Front half of the shell for a robot's right upper arm. It is skin and structure at once. Datum: the shoulder's roll axis on the arm's centreline; z up along the arm, y rearward. The rear half meets it at y 0, and its screws come from behind.

- Roll servo: x ±16.75, y ±22, z 13.75 to −44.75; M2.5 threads in its outer side at y ±12, z −8 and −40.
- A yoke grips that servo from the body side. Its legs are 36 wide, with outer faces at y ±28.6, and swing 90°. The heads of their screws reach y ±31.1.
- A separate guard, y ±24.2, fills the space between those legs. It covers the servo's body side down to z −19.7, and its top out to x −19.7.
- Twist servo: x ±14.25, y −11.25 to 35.25, z −46 to −80.
- The arm's flat lead, 7.2 × 1.8, runs down past both servos on the body side, at y 0.
- Bearing sleeve: 42 across, z −92 to −103.5, with a flange of 45 × 2.5 at its top. It must sit without play.
- The elbow's shell starts at z −105.

A 20 N knock at the fingertip acts 360 mm beyond the sleeve. People touch this arm. Thirty a year.

Skin, ribs and bearing clamp in one thin piece suit sintered PA12, which needs no mould at 30 a year. The outside is painted.

The skin is 2.2 mm thick and follows the arm in a soft curve. Ribs 2 mm thick, one at the roll servo and two at the twist servo, have windows with 0.15 mm of play a side, so the cases brace the shell. Two bosses on the outer side screw it to the roll servo. The body side is cut away for the yoke, with 0.4 mm beside its leg.

The knock puts 20 × 0.36 = 7.2 N m on the sleeve, so it must be gripped. A groove takes its flange, and the seam stands back 0.15 mm there. The two screws beside it therefore close the halves on the sleeve and not on each other. Two more hold the halves together higher up. All four enter 7 mm bosses with 2.3 mm pilot holes.

The model, in CadQuery:

```python
"""Right upper front."""

import math
import cadquery as cq

HANGING = cq.Plane((0, 0, 0), (0, 0, -1), (0, 1, 0))
CLEAR = {2: 2.4, 2.5: 2.9, 3: 3.4, 4: 4.5, 5: 5.5, 6: 6.6, 10: 11}
PILOT = {2.2: 1.7, 2.9: 2.3}  # for tapping screws in nylon
BIG = dict(width=33.5, height=44, proud=2.6, along=(8, 40), across=24)  # bus servo of XM540 size
SMALL = dict(width=28.5, length=46.5, nose=11.25)  # bus servo of XM430 size
SERVO_SCREW = 2.5
B3805 = (25, 37, 10)
WALL, PUSH = 2.2, 0.15  # of sintered covers, and their room a side round what is pushed into them
SEAT_LIP = 1.75
YOKE_T = 4
YOKE_W = 36
YOKE_PLAY = 0.4
YOKE_WAY = YOKE_W / 2 + 2
HUB_SEAT = 10
SLEEVE_D, SLEEVE_LIP, SLEEVE_FLANGE = 42, 1.5, (45, 2.5)
TWIST_HORN = 82
TWIST_GAP = 104
UPPER_ROWS = [(-30, -31, 31, -35, 35, 4), (30, -31, 31, -34, 37, 3.6), (56, -30, 30, -31, 41, 3.3), (84, -30, 30, -30, 41, 3.1), (TWIST_GAP, -29, 29, -29, 34, 2.4)]
UPPER_SCREWS = [(s * x, -z) for s in (1, -1) for x, z in ((25, 32), (23.5, 88))]


def bisect(values, x):
    """How many of the rising values are not above x."""
    return sum(v <= x for v in values)


def running(steps):
    """The sums of the steps so far, from 0."""
    sums = [0]
    for s in steps:
        sums.append(sums[-1] + s)
    return sums


def graded(rows, start, end):
    """Rows (along, u0, u1, v0, v1, fullness) on smooth curves through the given ones; they lie closer where an end is rounded with that radius."""
    rates = [[(q - p) / (b[0] - a[0]) for p, q in zip(a, b)] for a, b in zip(rows, rows[1:])]
    slopes = [rates[0], *([2 * p * q / (p + q) if p * q > 0 else 0 for p, q in zip(a, b)] for a, b in zip(rates, rates[1:])), rates[-1]]

    def row(x, less=0.0):
        k = min(max(bisect([r[0] for r in rows], x) - 1, 0), len(rows) - 2)
        h = rows[k + 1][0] - rows[k][0]
        t = (x - rows[k][0]) / h
        r = [(1 + 2 * t) * (1 - t) ** 2 * a + t * (1 - t) ** 2 * h * p + t * t * (3 - 2 * t) * b + t * t * (t - 1) * h * q for a, b, p, q in zip(rows[k], rows[k + 1], slopes[k], slopes[k + 1])]
        return (x, r[1] + less, r[2] - less, r[3] + less, r[4] - less, r[5])

    turns = [math.radians(a) for a in range(0, 90, 15)]
    first, last = rows[0][0] + start, rows[-1][0] - end
    fine = [first + (last - first) * k / 200 for k in range(201)]
    step = lambda x: min((last - first) / 22, 20, *(r / 4 + abs(x - at) / 4 for r, at in ((start, first), (end, last))))
    run = running((b - a) / step(a) for a, b in zip(fine, fine[1:]))
    count = round(run[-1])
    return [*(row(first - start * math.cos(a), start * (1 - math.sin(a))) for a in turns),
            *(row(fine[min(bisect(run, run[-1] * k / count + 1e-9) - 1, 200)]) for k in range(count + 1)),
            *(row(last + end * math.cos(a), end * (1 - math.sin(a))) for a in turns[::-1])]


def ring(x, u0, u1, v0, v1, n, count):
    """Points at even steps round one section. n: 2 is an ellipse, 6 nearly square."""
    mid, points = (v0 + v1) / 2, []
    for side, high in ((1, v1 - mid), (-1, v0 - mid)):
        turns = [(math.cos(k * math.pi / 300), math.sin(k * math.pi / 300) if 0 < k < 300 else 0) for k in range(301)]
        polar = [(c / (f := (abs(c) ** n + s ** n) ** (1 / n)), s / f) for c, s in turns]
        fine = [(x, (u0 + u1) / 2 + side * c * (u1 - u0) / 2, mid + high * s) for c, s in polar]
        run = running(math.dist(a, b) for a, b in zip(fine, fine[1:]))
        for k in range(count // 2):
            s = run[-1] * k / (count // 2)
            i = bisect(run, s) - 1
            a, b = cq.Vector(*fine[i]), cq.Vector(*fine[i + 1])
            points.append(a + (b - a) * ((s - run[i]) / (run[i + 1] - run[i])))
    return points[3 * count // 4:] + points[:3 * count // 4]


def form(rows, at, under, start, end, count=28):
    """A smooth solid along the x of "at", or what lies so far under its skin. start, end: the edge radius of a closed end."""
    skin, rings = [ring(*r, count) for r in graded(rows, start, end)], []
    for i, points in enumerate(skin):
        moved = []
        for k, p in enumerate(points):
            if i in (0, len(skin) - 1):
                out = cq.Vector(1 if i else -1, 0, 0)
            else:
                round_it = (points[(k + 1) % count] - p).normalized() + (p - points[k - 1]).normalized()
                along = (p - skin[i - 1][k]).normalized() + (skin[i + 1][k] - p).normalized()
                out = round_it.cross(along).normalized()
            moved.append(at.toWorldCoords(p - out * under))
        spline = cq.Edge.makeSpline(moved, periodic=True, parameters=list(range(count + 1)))
        rings.append(cq.Wire.assembleEdges([spline]))
    return cq.Workplane(obj=cq.Solid.makeLoft(rings))


def span(servo):
    """From the face of the horn to that of the idler."""
    return servo["height"] + 2 * servo["proud"]


SLEEVE_L = B3805[2] + SLEEVE_LIP


def bearing_wall(horn):
    """The wall at a link's end that holds the bearing sleeve."""
    top = -horn - HUB_SEAT
    return (
        cq.Workplane("XY", origin=(0, 0, top + 1.6))
        .circle((SLEEVE_FLANGE[0] + 5) / 2)
        .extrude(-(SLEEVE_L + 3))
        .union(cq.Workplane("XY", origin=(0, 0, top - 2)).box(80, 90, 2))
    )


def sleeve_clamp(horn):
    """A seat with a groove for the sleeve's flange. The seam stands open beside it, so that two screws draw the halves onto the sleeve."""
    top, lip, groove = -horn - HUB_SEAT, B3805[1] / 2 - SEAT_LIP, SLEEVE_FLANGE[0] / 2 + PUSH
    floor = top - SLEEVE_FLANGE[1] - PUSH
    seat = (
        cq.Workplane("XZ")
        .polyline([(0, top + 3), (lip, top + 3), (lip, top + PUSH), (groove, top + PUSH), (groove, floor), (SLEEVE_D / 2, floor), (SLEEVE_D / 2, top - 15), (0, top - 15)])
        .close()
        .revolve(360, (0, 0, 0), (0, 1, 0))
    )
    return seat.union(cq.Workplane("XY", origin=(0, 0, top - 1.5)).box(80, 2 * PUSH, 27))


def servo_rib(z, servo, y):
    """A rib across the link with a window that fits the servo, and a way for the lead at each side."""
    window = cq.Workplane("XY", origin=(0, sum(y) / 2, z)).box(servo["width"] + 2 * PUSH, y[1] - y[0] + 2 * PUSH, 10)
    ways = cq.Workplane("XY", origin=(0, 0, z)).box(servo["width"] + 16, 10, 10).edges("|Z").fillet(3)
    return cq.Workplane("XY", origin=(0, 0, z)).box(80, 100, 2).cut(window).cut(ways)


ROLL_SCREWS = [(-BIG["across"] / 2, -a) for a in BIG["along"]]  # y and z
SCREW_FLOOR = 3


def roll_rods(d, length, x):
    return cq.Workplane("YZ", origin=(x, 0, 0)).pushPoints(ROLL_SCREWS).circle(d / 2).extrude(length)


inside = bearing_wall(TWIST_HORN).union(servo_rib(-BIG["along"][1], BIG, (-BIG["height"] / 2, BIG["height"] / 2)))
for z in (TWIST_HORN - 30, TWIST_HORN - 6):
    inside = inside.union(servo_rib(-z, SMALL, (-SMALL["nose"], SMALL["length"] - SMALL["nose"])))

# Bosses across the seam at y = 0
inside = inside.union(cq.Workplane("XZ").pushPoints(UPPER_SCREWS).circle(7 / 2).extrude(50, both=True))
inside = inside.union(roll_rods(8.5, 20, BIG["width"] / 2))

room = form(UPPER_ROWS, HANGING, WALL, 16, 3).cut(inside)
upper = form(UPPER_ROWS, HANGING, 0, 16, 3).cut(room).cut(sleeve_clamp(TWIST_HORN))

# the guard and the yoke's legs fill this
half = span(BIG) / 2 + YOKE_T + YOKE_PLAY
yoke_room = (
    cq.Workplane("XZ")
    .polyline([(-40, -YOKE_WAY), (-8, -YOKE_WAY), (YOKE_WAY, 8), (YOKE_WAY, 40), (-40, 40)])
    .close()
    .extrude(half, both=True)
)
upper = upper.cut(yoke_room)

# screw holes
upper = (
    upper
    .cut(cq.Workplane("XZ").pushPoints(UPPER_SCREWS).circle(PILOT[2.9] / 2).extrude(11, both=True))
    .cut(roll_rods(CLEAR[SERVO_SCREW], 20, BIG["width"] / 2))
    .cut(roll_rods(5.2, 20, BIG["width"] / 2 + SCREW_FLOOR))
)

# the front half, for the right arm
front = upper.intersect(cq.Workplane("XY", origin=(0, -50, -50)).box(200, 100, 300))

result = front.mirror("YZ")
```
